Part of a robot's wrist is a fork that swings ±125° about a fixed neck and carries the tool's reducer. Distances are from the wrist centre.

- One side, along the swing axis: a reducer with a Ø148 register and twelve M8 on Ø164, its flange resting at 98 mm. A cover with a Ø196 spigot closes it from 122 mm.
- Other side: a bearing 70 × 90 × 10 at 62 to 72 mm, with a seal 70 × 85 × 8 inside it.
- Between them: the neck, a Ø92 hub, Ø134 on the first reducer's side, with a stem of about Ø90.
- Forward: the tool's reducer, with a Ø132 register and twelve M6 on Ø150, its flange resting at 160 mm.
- Bevel gears lead from the bearing's side to that reducer, over a shaft at 45°, in oil.
- Two mastering gauges: one screws in (M10 × 1) at 60 mm on the first reducer's side, and its pin reaches the neck's Ø134. The other sits in a holder at 96 mm on the same side, on two M5 and two Ø4 dowels, and its pin reaches the tool flange.
- Load: 90 kg, 455 mm out; 1,500 N m at peak. Each kilogram here hangs 2.95 m from the shoulder.
- 400 a year.

Every kilogram costs 9.81 × 2.95 = 29 N m at the shoulder, so I choose aluminium, A356. The shape is a fork round a hollow gear room, which can't be milled from outside. Sand casting with one core for the fork and one for the gear room makes it, at a number too small for a die.

The fork is open for 52 mm to either side of the centre. Its front web starts 61 mm ahead of the swing axis, 15 clear of the Ø92 hub, and spreads in a V that follows the neck at full bend.

One side is a drum of Ø214 round the reducer. The other is a flat cheek with a 14 mm rim, open outward, so that the gears can be fitted and shimmed before a cover closes it. Inside, a boss with a milled seat carries the slanted shaft's bearing block.

The pocket round that block starts 96 mm down the slanted shaft from the tool's axis. From 90 mm it couldn't be cast soundly: two of its corners would leave only 0.8 mm of wall to the open fork, where the oil would leak out. At 96 mm it is still 4 mm clear of the block, and leaves 4.6 mm of wall at those corners as cast, and 3.5 mm beside them once the block's seat is milled 2 mm deeper.

Both reducers' seats are too wide for the boring head, so they are circle-milled after casting, on the two axes, with long lead-ins for their O-rings.

The part in CadQuery (millimetres):

```python
"""Swing housing."""

import math
import cadquery as cq

METRIC = {5: 0.8, 6: 1, 8: 1.25}  # size: pitch


class Bolts:
    """A set of screws. Its place is the joint face, with z toward the heads."""

    def __init__(self, size, length, grip, spots=((0, 0),)):
        self.size, self.spots = size, spots
        self.pitch = METRIC[size]
        self.tapped = math.ceil(length - grip + 2 * self.pitch)
        self.drilled = self.tapped + math.ceil(2 * self.pitch)


class Port:
    """Tapped holes of one size."""

    def __init__(self, size, pitch, tapped, drilled, spots=((0, 0),)):
        self.size, self.pitch, self.tapped, self.drilled, self.spots = size, pitch, tapped, drilled, spots


class Dowels:
    """Parallel pins that stand half in each side of a joint face."""

    def __init__(self, size, length, spots):
        self.size, self.spots = size, spots
        self.depth = length / 2 + 1


class Ring:
    """A bearing, seal or bush."""

    def __init__(self, bore, outside, width):
        self.bore, self.outside, self.width = bore, outside, width


class Turned:
    """Steps (diameter, length) along z from start; a pair of diameters is a taper."""

    def __init__(self, outside, start=0):
        self.outside, self.start = outside, start
        self.end = start + sum(length for _, length in outside)


class Reducer:
    """Carrier face at z = 0. The case's flange lies between two heights."""

    def __init__(self, case, flange):
        self.case, self.flange = case, flange


def polar(radius, angle):
    return radius * math.cos(math.radians(angle)), radius * math.sin(math.radians(angle))


def circle(diameter, count, first=0):
    return [polar(diameter / 2, first + k * 360 / count) for k in range(count)]


FLANGE_X = 215
DRAFT = 1.5
LEAD_IN = 0.5
SEAL_CONE, SEAL_FLARE = 2, 2.3  # length and gain in diameter of the 30 degree lead-in that a seal or a blind fit passes
SEAT_PLAY = 0.02  # the middle of H7, on a seat that is too wide for the boring head and is circle-milled to a gauge
SNUG = 0.01  # bearing seats, k5 and M7
GAUGE_PORT = Port(10, 1, 10, 13)
GAUGE_HOLE = 5
LONG_REACH = 36
HOLDER_DOWELS = Dowels(4, 10, [(8, -24), (8, 24)])
SET_SCREW = Port(5, 0.8, 9, 11)
WRIST_REDUCER = Reducer(Turned([(148, 24), (144.8, 2.65), (148, 6.35), (178, 14), (134, 4), (130.8, 2.65), (134, 9.85)], 5), (38, 52))
A6_REDUCER = Reducer(Turned([(126, 15), (166, 12), (132, 2.5), (128.8, 2.65), (132, 13.85)], 5), (20, 32))
A5_CASE_BOLTS = Bolts(8, 30, 14, circle(164, 12, 15))
A6_CASE_BOLTS = Bolts(6, 22, 12, circle(150, 12, 15))  # their holes end short of the gear room
B6814 = Ring(70, 90, 10)
TEE_FLANGE = 134
TEE_FLANGE_Y = 32
A5_Y = 60
FORK_SEAL = Ring(70, 85, 8)
SKEW_APEX = 160  # where the inclined shaft's axis meets axes 5 and 6
INCLINED_SHAFT = Turned([(15 - SNUG, 18), (15 + SNUG, 80), (20, 3)], start=-171)
BLOCK, BLOCK_RISE, BLOCK_EDGE, BLOCK_SEAT = (72, 36, 26), 18, 2, (80, 33)  # the pillow block's foot: wide, high, long
BLOCK_NOSE = 27
BLOCK_TROUGH = 45
BLOCK_BOLTS = Bolts(6, 35, 26, [(-27, 0), (27, 0)])
BLOCK_DOWEL, BLOCK_DOWELS, BLOCK_DOWEL_DEPTH = (5, 40), [(19.5, 7), (-19.5, -7)], 8
FORK_GAP = 52
A5_DRUM = [(52, 98), (56, 103), (74, 103), (78, 107), (96, 107), (98, 105), (100, 107), (122, 107)]  # y, radius
YOKE = [(0, -90, 98, 88, 4), (70, -90, 108, 90, 3.2), (120, -92, 98, 92, 2.3), (150, -93, 93, 93, 2), (188, -90, 90, 90, 2)]  # x, y to y, half height, fullness
THROAT = [(61, 0), (96, 55), (130, 92), (160, 118)]  # clears the neck at full bend
CHEEK, CHEEK_Y, CHEEK_NOSE, CHEEK_CORNER, CHEEK_RIM, CHEEK_FLOOR = 184, -96, (110, 34), 27, 14, -66
FORK_BOSS, FORK_BOSS_Y = 106, -72
DOME_SEAT = 196
DOME_ANGLES = (60, 180, 300)
DOME_SCREW_Y = 115
SIDE_COVER_SPOTS = [polar(85, a) for a in (95, 150, 210, 265)] + [(66, -69.5), (124, -48), (124, 48), (66, 69.5)]  # x, y
SIDE_COVER_BOLTS = Bolts(5, 20, 9, SIDE_COVER_SPOTS)
A6_X, A6_MOUTH = 192, 169
GEAR_TUNNEL, GEAR_LIFT = 68, 12.5
HOLDER_AT = (160, -4)
HOLDER_Y = 96
HOLDER_PAD = (44, 96)
HOLDER_BOLTS = Bolts(5, 16, 8, [(-6, -24), (-6, 24)])
SKIRT, SKIRT_LEAN = ((146, 160), 10), 35  # reaches back into the mouth, and carries the mastering notch
TOOL_FLANGE = Turned([SKIRT, (160, 25)], start=-35)
FLIP = cq.Location((0, 0, 0), (1, 0, 0), 180)


def on_x(x, y=0, z=0):
    return cq.Location(cq.Plane((x, y, z), (0, 1, 0), (1, 0, 0)))


def on_y(y, x=0, z=0):
    return cq.Location(cq.Plane((x, y, z), (1, 0, 0), (0, 1, 0)))


def off_y(y, x=0, z=0):
    return on_y(y, x, z) * FLIP


def up(z):
    return cq.Location((0, 0, z))


def radial(radius, angle, z=0):
    """On a cylinder about z, looking outward."""
    return cq.Location((0, 0, 0), (0, 0, 1), angle) * on_x(radius, 0, z)


DOME_FACE = on_y(A5_DRUM[-1][0])
SWING_GAUGE = on_y(0) * radial(A5_DRUM[1][1], -66, A5_Y)
FORK_SEAT = off_y(FORK_BOSS_Y)
A5_SEAT_Y = A5_Y + WRIST_REDUCER.flange[0]
A5_SEAT = on_y(A5_SEAT_Y)
A6_SEAT_X = A6_X - A6_REDUCER.flange[1]
A6_SEAT = on_x(A6_SEAT_X)
CHEEK_FACE = off_y(CHEEK_Y)
INCLINE = cq.Location(cq.Plane((SKEW_APEX, 0, 0), (0, 0, 1), (1, 1, 0)))
BLOCK_AT = INCLINE * up(INCLINED_SHAFT.start + INCLINED_SHAFT.outside[0][1] + BLOCK_NOSE)
BLOCK_FOOT = BLOCK_AT * on_y(-BLOCK_RISE, 0, BLOCK[2] / 2)
HOLDER_SEAT = on_y(HOLDER_Y, *HOLDER_AT)
SKIRT_SPOT = on_y(sum(SKIRT[0]) / 4, FLANGE_X + TOOL_FLANGE.start + SKIRT[1] / 2) * cq.Location((0, 0, 0), (0, 1, 0), -SKIRT_LEAN)
DOME_SCREWS = [on_y(0) * radial(A5_DRUM[-1][1], a, DOME_SCREW_Y) for a in DOME_ANGLES]
SLOPE = math.tan(math.radians(DRAFT))


def bore(place, diameter, depth, spots=((0, 0),)):
    """Flat-bottomed holes, from a face downward."""
    return cq.Workplane(cq.Plane(place)).pushPoints(spots).circle(diameter / 2).extrude(-depth)


def spun(place, points, spots=((0, 0),)):
    """The solids that an outline of (radius, z) gives about z."""
    solid = cq.Workplane("XZ").polyline(points).close().revolve(360, (0, 0, 0), (0, 1, 0)).val()
    return cq.Workplane(cq.Plane(place)).pushPoints(spots).eachpoint(lambda spot: solid.moved(spot), True)


def seat(place, diameter, depth):
    """A bore for a spigot, bearing or seal, with its lead-in."""
    r = diameter / 2
    return spun(place, [(0, 0), (0, -depth), (r, -depth), (r, -LEAD_IN), (r + LEAD_IN, 0)])


def seal_seat(place, diameter, depth):
    """A bore that an O-ring slides into, with its longer lead-in."""
    r = diameter / 2
    return spun(place, [(0, 0), (0, -depth), (r, -depth), (r, -SEAL_CONE), (r + SEAL_FLARE / 2, 0)])


def core_size(holes):
    return {8: 6.8, 12: 10.2}.get(holes.size, holes.size - holes.pitch)


def tap(place, holes):
    """Blind tapped holes below a face."""
    r, core = holes.size / 2, core_size(holes) / 2
    return spun(place, [(0, 0), (0, -holes.drilled - 0.6 * core), (core, -holes.drilled), (core, -holes.tapped), (r, -holes.tapped), (r, 0)], holes.spots)


def rounded(width, height, radius, x=0, y=0):
    return cq.Sketch().push([(x, y)]).rect(width, height).reset().vertices().fillet(radius)


def prism(place, sketch, depth):
    """A sketch, extruded downward from a place."""
    return cq.Workplane(cq.Plane(place)).placeSketch(sketch).extrude(-depth)


def running(steps):
    """The distance run at the start and after each step."""
    run = [0]
    for step in steps:
        run.append(run[-1] + step)
    return run


def step_at(run, s):
    """The step in which a distance lies."""
    return max(i for i, start in enumerate(run) if start <= s)


def even(rows, count):
    """Rows at even steps, on curves that pass through the given ones and never overshoot them."""
    steps = [math.dist(a, b) for a, b in zip(rows, rows[1:])]
    rates = [[(v - u) / h for u, v in zip(a, b)] for a, b, h in zip(rows, rows[1:], steps)]
    slopes = [rates[0], *([2 * p * q / (p + q) if p * q > 0 else 0 for p, q in zip(a, b)] for a, b in zip(rates, rates[1:])), rates[-1]]
    run, out = running(steps), []
    for i in range(count - 1):
        s = i * run[-1] / (count - 1)
        k = step_at(run, s)
        t, h = (s - run[k]) / steps[k], steps[k]
        out.append([(1 + 2 * t) * (1 - t) ** 2 * a + t * (1 - t) ** 2 * h * p + t * t * (3 - 2 * t) * b + t * t * (t - 1) * h * q
                    for a, b, p, q in zip(rows[k], rows[k + 1], slopes[k], slopes[k + 1])])
    return out + [rows[-1]]


def oval(low, high, rises, power=2):
    """A section whose parting runs from low to high. Each half rises by a vector, with draft; power 2 is an ellipse."""
    low, high = cq.Vector(low), cq.Vector(high)
    middle, half, edges = (low + high) * 0.5, (high - low) * 0.5, []
    for rise in map(cq.Vector, rises):
        wide, tall = half.Length, rise.Length
        lean, turns = SLOPE * tall / wide, [k * math.pi / 400 for k in range(401)]
        heights = [math.sin(t) ** (2 / power) if 0 < k < 400 else 0 for k, t in enumerate(turns)]
        fine = [((1 - lean * v) * math.copysign(abs(round(math.cos(t), 12)) ** (2 / power), math.cos(t)), v) for t, v in zip(turns, heights)]
        run = running(math.hypot((b[0] - a[0]) * wide, (b[1] - a[1]) * tall) for a, b in zip(fine, fine[1:]))
        spots = [(step_at(run, s), s) for s in (run[-1] * k / 16 for k in range(1, 16))]
        flat = [fine[0], *([a + (b - a) * (s - run[i]) / (run[i + 1] - run[i]) for a, b in zip(fine[i], fine[i + 1])] for i, s in spots), fine[-1]]
        ways = [(rise * way - half * lean).normalized() * (run[-1] / 16) for way in (1, -1)]
        points = [middle + half * u + rise * v for u, v in flat]
        edges.append(cq.Edge.makeSpline(points, tangents=ways, parameters=list(range(17)), scale=False))
    return cq.Wire.assembleEdges(edges)


def cheek(place, depth, inset=0):
    """A plate whose outline is stretched round the big disc and the two corners of the nose."""
    x, z = CHEEK_NOSE
    big, corner = CHEEK / 2 - inset, CHEEK_CORNER - inset
    angle = math.degrees(math.atan2(-z, x) - math.acos((big - corner) / math.hypot(x, z)))
    (bx, by), (cx, cy), (mx, my) = polar(big, angle), polar(corner, angle), polar(corner, angle / 2)
    return (
        cq.Workplane(cq.Plane(place))
        .moveTo(bx, by)
        .lineTo(x + cx, -z + cy)
        .threePointArc((x + mx, -z + my), (x + corner, -z))
        .lineTo(x + corner, z)
        .threePointArc((x + mx, z - my), (x + cx, z - cy))
        .lineTo(bx, -by)
        .threePointArc((-big, 0), (bx, by))
        .close()
        .extrude(-depth)
    )


def fork_gap():
    """The room between the cheeks in which the wrist body swings."""
    reach = A5_DRUM[-1][1] + 20
    outline = [*[(x, -z) for x, z in THROAT[:0:-1]], *THROAT, (-reach, THROAT[-1][1]), (-reach, -THROAT[-1][1])]
    return (
        cq.Workplane("XZ").polyline(outline).close().extrude(FORK_GAP, both=True)
        .union(bore(on_y(A5_DRUM[-1][0] + 20), TEE_FLANGE + 6, A5_DRUM[-1][0] + 30 - TEE_FLANGE_Y))
        .union(prism(on_y(A5_Y + 1), rounded(reach, TEE_FLANGE + 5, 1, -reach / 2), 20))  # lets the wrist body in
    )


def swing_skin():
    yoke = cq.Solid.makeLoft([oval((x, y0, 0), (x, y1, 0), [(0, 0, half), (0, 0, -half)], full + 0.06) for x, y0, y1, half, full in even(YOKE, 9)])
    return (
        cheek(CHEEK_FACE, -CHEEK_Y - FORK_GAP)
        .faces(">Y").edges().fillet(9)
        .union(cq.Workplane(obj=yoke))
        .union(spun(on_y(0), [(0, A5_DRUM[0][0]), *[(r, y) for y, r in A5_DRUM], (0, A5_DRUM[-1][0])]))
        .union(prism(HOLDER_SEAT, rounded(*HOLDER_PAD, 14), 24))
    )


def swing_room():
    """The gear room that leads from the far cheek to the A6 reducer"""
    end = YOKE[-1][0] + 20
    return (
        cheek(CHEEK_FACE * up(20), 20 + CHEEK_FLOOR - CHEEK_Y, CHEEK_RIM)
        .union(spun(on_x(0), [(0, 77), (10, 77), (GEAR_TUNNEL / 2 - 8, 86), (GEAR_TUNNEL / 2, 94), (GEAR_TUNNEL / 2, 108), (62, 124), (62, end), (0, end)]))
        .union(bore(INCLINE * up(-52), GEAR_TUNNEL, 26))
        .union(bore(INCLINE * up(-60), GEAR_TUNNEL - 2, 24, [(0, GEAR_LIFT / 2)]))
        .union(bore(INCLINE * up(-62), GEAR_TUNNEL - 5, 38, [(0, GEAR_LIFT)]))
        .union(prism(INCLINE * up(-96), rounded(BLOCK[0] + 10, 61, 6, 0, 14.5), 36))  # starts close to the pillow block, to leave a wall to the fork
        .cut(bore(FORK_SEAT, FORK_BOSS, CHEEK_FLOOR - FORK_BOSS_Y + 1))
        .cut(prism(BLOCK_FOOT * up(2), rounded(BLOCK[0] + 2, BLOCK[2], BLOCK_EDGE), 20))  # boss under the pillow block
        .union(bore(INCLINE * up(-62), BLOCK_TROUGH, 68))
    )


front = on_x(YOKE[-1][0])
housing = swing_skin().cut(fork_gap()).cut(swing_room())

# Axis 5
housing = (
    housing
    .cut(seal_seat(DOME_FACE, DOME_SEAT + SEAT_PLAY, A5_DRUM[-1][0] - A5_SEAT_Y))
    .cut(seal_seat(A5_SEAT, WRIST_REDUCER.case.outside[0][0] + SEAT_PLAY, WRIST_REDUCER.flange[0] - 3))
    .cut(tap(A5_SEAT, A5_CASE_BOLTS))
)
for place in DOME_SCREWS:
    housing = housing.cut(bore(place, SET_SCREW.size, SET_SCREW.drilled))
housing = (
    housing
    .cut(tap(SWING_GAUGE, GAUGE_PORT))
    .cut(bore(SWING_GAUGE, GAUGE_HOLE, LONG_REACH))
    .cut(seat(FORK_SEAT, B6814.outside - SNUG, B6814.width))
    .cut(seat(FORK_SEAT * up(-B6814.width), FORK_SEAL.outside, FORK_SEAL.width))
    .cut(bore(FORK_SEAT, FORK_SEAL.bore + 6, -FORK_BOSS_Y - FORK_GAP))
    .cut(tap(CHEEK_FACE, SIDE_COVER_BOLTS))
)

# Axis 6
housing = (
    housing
    .cut(prism(BLOCK_FOOT * up(10), rounded(*BLOCK_SEAT, 11), 10))
    .cut(tap(BLOCK_FOOT, BLOCK_BOLTS))
    .cut(bore(BLOCK_FOOT, BLOCK_DOWEL[0], BLOCK_DOWEL_DEPTH + 1, BLOCK_DOWELS))
    .cut(seat(front, A6_MOUTH, YOKE[-1][0] - A6_SEAT_X))
    .cut(seal_seat(A6_SEAT, A6_REDUCER.case.outside[-1][0] + SEAT_PLAY, A6_REDUCER.case.end - A6_REDUCER.flange[1] + 2))
    .cut(tap(A6_SEAT, A6_CASE_BOLTS))
    .cut(tap(HOLDER_SEAT, HOLDER_BOLTS))
    .cut(bore(HOLDER_SEAT, HOLDER_DOWELS.size, HOLDER_DOWELS.depth, HOLDER_DOWELS.spots))
    .cut(bore(SKIRT_SPOT * up(LONG_REACH), GAUGE_HOLE, LONG_REACH))
)

result = housing
```
